Free-running wheels on a pipe inspection robot each turn on one 5 × 10 × 4 mm ball bearing (inner ring 6.6 mm outside) that needs a fixed journal on the side of a body of aluminium, acetal or printed resin. From that side face, the bearing occupies 1.5 to 5.5 mm, the wheel's inner face runs at 0.7 mm with an 8.6 mm hole, and an M3 screw with a 7 mm washer passes through everything into the body. The face may be recessed by up to 2 mm over a 12 mm circle; the wheel brings about 7 N, the pipe is wet, and 120 journals are needed a year.

The screw's pull must end up on soft plastic in some of the bodies, so the journal gets a foot. It is 10 mm across and 1.5 mm thick, sunk into the face. Inside its chamfer it spreads the pull over about 60 mm², where the collar alone would offer 26 mm², and its rim locates the stub sideways.

Above the face a 6.5 mm collar, 1.5 mm high, bears only on the bearing's inner ring and passes through the wheel's 8.6 mm hole. The journal is 4.99 mm across, a slide fit. It is 3.7 mm long, 0.3 mm shorter than the bearing, so the washer clamps the inner ring and not the stub's end.

A 3.1 mm bore clears the screw and leaves 0.9 mm of wall. The whole shape is round, so it is turned from 303 stainless, which stands the wet.

The model, in build123d:

```python
"""Idler stub."""

from build123d import *

SHAFT_D = 5
RING_LAND = 6.5                  # what may bear on a wheel bearing's inner ring
SLIP, RUN = 0.01, 0.04           # clearances, taken off the shaft
LEAD_IN = 0.3
STUB_FOOT, STUB_COLLAR, STUB_JOURNAL, STUB_BORE = (10, 1.5), 1.5, 3.7, 3.1


def outline(points, plane=Plane.XZ):
    """A closed sketch through points; a third number bends the edge to that point into an arc of that radius."""
    with BuildSketch(plane) as sketch:
        with BuildLine():
            for a, b in zip(points, points[1:] + points[:1]):
                RadiusArc(a[:2], b[:2], b[2]) if len(b) > 2 else Line(a[:2], b[:2])
        make_face()
    return sketch.sketch


SHAFT_R = (SHAFT_D - SLIP) / 2
STUB_END = STUB_COLLAR + STUB_JOURNAL
FOOT_R = (STUB_FOOT[0] - RUN) / 2
STUB_SECTION = [(STUB_BORE / 2, -STUB_FOOT[1]), (FOOT_R - LEAD_IN, -STUB_FOOT[1]), (FOOT_R, LEAD_IN - STUB_FOOT[1]), (FOOT_R, 0), (RING_LAND / 2, 0), (RING_LAND / 2, STUB_COLLAR),
                (SHAFT_R, STUB_COLLAR), (SHAFT_R, STUB_END - LEAD_IN), (SHAFT_R - LEAD_IN, STUB_END), (STUB_BORE / 2, STUB_END)]
section = STUB_SECTION

with BuildPart() as part:
    revolve(outline(section), Axis.Z)

result = part.part
```
